- This is the right-hand post of the mast that carries a crystal growth furnace in front and its power cabinet behind. Heights are from the post's foot.
- The foot stands on a 50 mm square cross tube. A 50 mm square crossbar meets the post's inner side, from 1,820 to 1,870 mm, flush with the top. A plastic plug, 50 mm square, closes the top.
- M10 bolts run from front to rear through the post's middle: at 305 and 919 mm for the cabinet, at 1,050 and 1,840 mm for the furnace. Each lies in a steel sleeve of 20 mm diameter and 50 mm length. Angles and washers must bear flat over the sleeves' ends.
- A rivet nut with a 6 mm body, for a cable clip, sits in the outer side at 945 mm, 12 mm behind the middle.
- Worst steady load: 133 N m of rearward bending, with the cabinet and console hung but no furnace.
- 12 a year, for indoor use.

I saw the post from the same 50 × 50 × 2.5 mm S235 tube as its neighbours, 1,870 mm long, so that all the joints are plain square butts for welding.

An M10 bolt would pull the thin walls together. The four bolt positions therefore have 20.1 mm holes in the front and rear walls for the welded sleeves. Each hole is countersunk to 24 mm, about 2 mm deep. The weld lies in that groove and still holds after it is dressed flush, so angles and washers seat flat.

These holes sit in the walls that bending loads most. Even counted as empty they leave a section modulus of about 4,450 mm³, and 133,000 / 4,450 = 30 MPa, against a yield of 235 MPa.

The rivet nut gets a 6 mm hole in the outer wall only. Five 9 mm holes from front to rear are spare. The top stays open until the plug goes in, so this tube needs no vent for welding. It is powder-coated with the frame.

The part in build123d (millimetres):

```python
"""Right upright."""

from build123d import *

RIVET_HOLE = 6
RIVET_HEAD_T = 1
TUBE, TUBE_WALL, TUBE_R = 50, 2.5, 4
MAST_W, MAST_H = 618, 1920
MAST_X = (MAST_W - TUBE) / 2
SPARE_HOLE, SPARE_ZS = 9, (637, 696, 1124, 1281, 1339)
ANGLE_T = 6
ANGLE_GAUGE = 29
HANGER_T = 4
HANGER_BOLT_Z = 307
ARM_ZS = (275, 623)
LUG_T = 6
SLEEVE_HOLE = 20.1
SLEEVE_SINK = 24
FURNACE_Z = 1495
SHELL_H = 722
PLATE_T = 5
FURNACE_H = SHELL_H + 2 * PLATE_T
MAST_CLIP_REACH = 20
MAST_CLIP_Y = 12
MAST_CLIP_ZS = (678, 1001)
RIGHT_CLIP_Z = 1015
CAB_Z = 662
DOWN = (0, 0, -1)
LEFT = (-1, 0, 0)
RIGHT = (1, 0, 0)
FRONT = (0, -1, 0)
REAR = (0, 1, 0)
HIGH = (Align.CENTER, Align.CENTER, Align.MAX)
BOTH = (-1, 1)
FLIP = Rot(180, 0, 0)


def seat(point, way, across=None):
    """A place whose z axis points along way: a screw's head bears here, and its shank runs the other way."""
    return Plane(origin=point, x_dir=across, z_dir=way).location


def raised(places, height):
    return [place * Pos(0, 0, height) for place in places]


def behind(places, grip):
    """The places of nuts, on the far side of the grip."""
    return [place * Pos(0, 0, -grip) * FLIP for place in places]


UPRIGHT_AT = [Pos(s * MAST_X, 0, TUBE) for s in BOTH]
ANGLE_BOLTS = [seat((a * MAST_X, TUBE / 2 + ANGLE_T, FURNACE_Z + s * (FURNACE_H / 2 + ANGLE_GAUGE)), REAR) for s in BOTH for a in BOTH]
HANGER_BOLTS = [seat((a * MAST_X, TUBE / 2 + HANGER_T, CAB_Z + s * HANGER_BOLT_Z), REAR) for a in BOTH for s in BOTH]
ARM_LUG_AT = [seat((s * TUBE / 2 - MAST_X, 0, z), (s, 0, 0), FRONT) for z in ARM_ZS for s in BOTH]  # the ampoule lift's arms fork over the left upright only
ARM_BOLTS = raised(ARM_LUG_AT[1:3], LUG_T)
MAST_WASHERS = behind(ANGLE_BOLTS, ANGLE_T + TUBE) + behind(HANGER_BOLTS, HANGER_T + TUBE) + behind(ARM_BOLTS, TUBE + 2 * LUG_T)
SLEEVE_AT = MAST_WASHERS[:-2] + ARM_LUG_AT[::2]
MAST_CLIP_AT = raised([*[seat((-MAST_W / 2, MAST_CLIP_Y, z), LEFT, FRONT) for z in MAST_CLIP_ZS], seat((MAST_W / 2, MAST_CLIP_Y, RIGHT_CLIP_Z), RIGHT, DOWN)], RIVET_HEAD_T)
MAST_CLIP_NUTS = [place * Pos(MAST_CLIP_REACH, 0, -RIVET_HEAD_T) for place in MAST_CLIP_AT]


def drill(places, d, depth, origin=Location()):
    """Holes from the screws' seats, in the piece that stands at origin."""
    with Locations(*[origin.inverse() * place for place in places]):
        Cylinder(d / 2, depth, align=HIGH, mode=Mode.SUBTRACT)


def tube_section():
    with BuildSketch() as sketch:
        RectangleRounded(TUBE, TUBE, TUBE_R)
        RectangleRounded(TUBE - 2 * TUBE_WALL, TUBE - 2 * TUBE_WALL, TUBE_R - TUBE_WALL, mode=Mode.SUBTRACT)
    return sketch.sketch


def sleeve_holes(origin):
    """A hole with a weld chamfer in each wall."""
    with Locations(*[origin.inverse() * place for place in SLEEVE_AT + behind(SLEEVE_AT, TUBE)]):
        CounterSinkHole(SLEEVE_HOLE / 2, SLEEVE_SINK / 2, 2 * TUBE_WALL, 90)


with BuildPart() as upright:
    extrude(tube_section(), MAST_H - TUBE)
    sleeve_holes(UPRIGHT_AT[1])
    drill(MAST_CLIP_NUTS, RIVET_HOLE, 2 * TUBE_WALL, UPRIGHT_AT[1])
    drill([seat((0, -TUBE / 2, z - TUBE), FRONT) for z in SPARE_ZS], SPARE_HOLE, TUBE)

result = upright.part
```
